We need the thermal blanket for the front half of a satellite's Earth-facing side, one a year. It is taped to a flat panel in vacuum and must come off again for service.

The face is 796 mm wide between its corners and 2400 mm long. With x from the centreline and y from the rear end, these stand on it or pass through:

- a boom hinge on a base 150 mm square, centred at (0, 2200);
- a cable post with a 20 mm foot at (250, 2200);
- a cable hole of 40 mm at (90, 2000);
- a reflector on two round pads of 22 mm at (−320, 150) and (−320, 290), with a 20 mm hole in the panel between them at (−320, 220);
- eight slots of 50 by 22 mm in the panel, at x = ±35 and ±150 in two rows, y = 552 and 2092, which let the body's air out during the launch.

Hinge, post and pads must sit on the panel itself, not on the blanket.

The panel is flat, so the blanket can be cut flat and needs no form. It covers the whole face, 796 by 2400 mm, because every bare strip would leak heat.

It is PET film: fifteen loose aluminised layers under one of polyimide, which shields them from sunlight, about 1 mm thick together, cut as one sheet. In vacuum the gaps between the layers do the insulating.

The sheet covers the panel's eight slots, and air caught behind or between plain layers could tear it off during the launch. Every layer is therefore bought perforated, with 1 mm holes 10 mm apart, which the program leaves out. The layers are laid with their holes out of line, so that no sunlight shines straight through. The long edges are taped in 100 mm strips with 100 mm gaps, where the body's air gets out.

Without an earth, the aluminium could charge up and spark. Two straps of aluminium foil are folded in between all the aluminised layers and riveted through 4 mm holes at (±380, 1000). Each has a tail of 250 mm, which runs back under the blanket to a free M6 insert of the panel at (±250, 1000). There a screw and washer clamp it to the bare aluminium skin; the blanket's edge is turned up to reach them.

The openings follow what stands on the panel, with little to spare. The hinge gets a square of 154 mm, 2 mm clear on each side, so its base lies on the panel and the film can't creep under it. The reflector's pads pass through 24 mm holes, 1 mm clear all round, with a third hole of that size over the panel's own. Cable hole and cable post get 40 mm each; at the post that leaves 10 mm round the foot. All the openings are closed, so for service the blanket comes off only after the boom with its hinge and the reflector are unscrewed, the cables unplugged and the two earth straps unfastened from the panel.

The part in build123d (millimetres):

```python
"""Front earth blanket."""

import math
from build123d import *

LENGTH, BODY_R = 4800, 689  # BODY_R: axis to the outer skins
PANEL_L = LENGTH / 2
SIDE = 2 * BODY_R * math.tan(math.radians(30))
RAIL_T = 250
HINGE_Z = 4600
PAD = 150
SENSOR_SPOT = (-320, 220)
AERIAL_SPOT = (-320, 2120)
EARS = {"Coarse sensor": 70, "Laser reflector": 70, "S-band aerial": 60, "Navigation aerial": 100, "Umbilical plate": 70}  # a screw so far ahead of and behind the lead's hole
HARNESS_T, HARNESS_ROWS, HARNESS_D = 90, (1200, 2000), 40
FILM = 1  # all layers together; each is bought with 1 mm holes 10 mm apart, which are left out
STRAP_RIVETS, RIVET_D = [(-380, 1000), (380, 1000)], 4  # hold the earth straps in all the aluminised layers


def through(d, points):
    with Locations(*points):
        Hole(d / 2)


def ears(name, spot=(0, 0)):
    return [(spot[0], spot[1] + side * EARS[name]) for side in (-1, 1)]


SENSOR_HOLES, AERIAL_HOLES = ([spot, *ears(name, spot)] for name, spot in (("Coarse sensor", SENSOR_SPOT), ("S-band aerial", AERIAL_SPOT)))
width = SIDE
length = PANEL_L
holes = SENSOR_HOLES
windows = [(HARNESS_T, HARNESS_ROWS[1]), (RAIL_T, HINGE_Z - PANEL_L)]
pads = [HINGE_Z]

with BuildPart() as blanket:
    Box(width, length, FILM, align=(Align.CENTER, Align.MIN, Align.MIN))
    if holes:
        through(24, holes)
    if windows:
        through(HARNESS_D, windows)
    through(RIVET_D, STRAP_RIVETS)
    for along in pads:
        with Locations((0, along % PANEL_L)):
            Box(PAD + 4, PAD + 4, 4 * FILM, mode=Mode.SUBTRACT)

result = blanket.part
```
